The moving head of a plate robot has an open shell at front and rear; this part closes one side. Positions are from the shoulder axis, seen from outside.
- Shell opening: 72 mm radius below the axis, 72 mm half width above it, top at 133 mm with 45 mm corner radii. Seats lie 3 mm inside the rim.
- M3 threaded inserts in the seats: 67 mm to each side and 8 mm down; 32 mm to each side and 127 mm up.
- A 32 mm hub comes through on the axis and slides 4.5 mm in and out.
- Behind the cover, a 16 mm wide lug, 36 mm below the axis, touches its inner face when the gripper is fully open. A fault could press it there with 45 N. The lug's nut runs off its drive screw 5 mm further out.
- An arm swings close outside, so nothing may stand proud of the rim.
- White, wiped with ethanol. 200 a year.

A flat cover doesn't justify a mould at this number, so I cut it from 2.5 mm aluminium sheet and have it powder-coated white, which stands wiping with ethanol. In the 3 mm deep seats, the bare sheet lies 0.5 mm below the rim, which leaves room for the paint. The cover weighs about 170 g, against 80 g in 3 mm ABS.

The outline follows the opening with a 0.3 mm gap: 71.7 mm radius below, 132.7 mm high above. A 34 mm hole leaves 1 mm round the hub. Four countersinks keep the M3 heads flush with the surface, out of the arm's way.

The cover is only a coarse limit for the gripper. In normal use the drive has to stop by position, and the lug should no more than touch. In a fault, though, the cover has to hold the lug, whose nut leaves its screw after 5 mm. Taken as a strip 100 mm wide between the lower screws, less the 34 mm hole, it bends 45 × 134³ / (48 × 70,000 × 85.9), or about 0.4 mm, under 45 N. White ABS sheet, 3 mm thick, would need no paint, but it would bend 45 × 134³ / (48 × 2,300 × 148.5), or about 7 mm, which is 2 mm too much. The shape is symmetric left to right, so front and rear use the same piece.

CAD program (OpenSCAD, mm):

```openscad
// Head cover.

$fn = 192;

CLEAR = 3.4;  // clearance hole, M3
COVER_T = 2.5;  // aluminium sheet; the 3 mm deep seats leave room for its paint
SHELL_R = 75;
SHELL_TOP = 136;
SHELL_CORNER = 48;
SHELL_T = 3;
COVER_SCREWS = [[-67, -8], [67, -8], [-32, 127], [32, 127]];
YOKE_HUB = 32;
eps = 0.01;

// Seat for an ISO 10642 screw, its top at z = 0.
module countersink(size, depth) {
    head_r = 1.12 * size;
    translate([0, 0, -depth - eps])
        cylinder(h = depth + 2 * eps, d = CLEAR);
    translate([0, 0, -head_r])
        cylinder(h = head_r + eps, r1 = 0, r2 = head_r + eps);
}

// The robot head seen from the front.
module head_outline(inset) {
    r = SHELL_R - inset;
    top = SHELL_TOP - inset;
    corner = SHELL_CORNER - inset;

    hull() {
        translate([-r, 0])
            square([2 * r, top - corner]);
        for (x = [-1, 1])
            translate([x * (r - corner), top - corner])
                circle(corner);
    }
    circle(r);
}

difference() {
    linear_extrude(COVER_T)
        head_outline(SHELL_T + 0.3);

    translate([0, 0, -eps])
        cylinder(h = COVER_T + 2 * eps, d = YOKE_HUB + 2);

    for (p = COVER_SCREWS)
        translate([p[0], p[1], COVER_T])
            countersink(3, COVER_T);
}
```
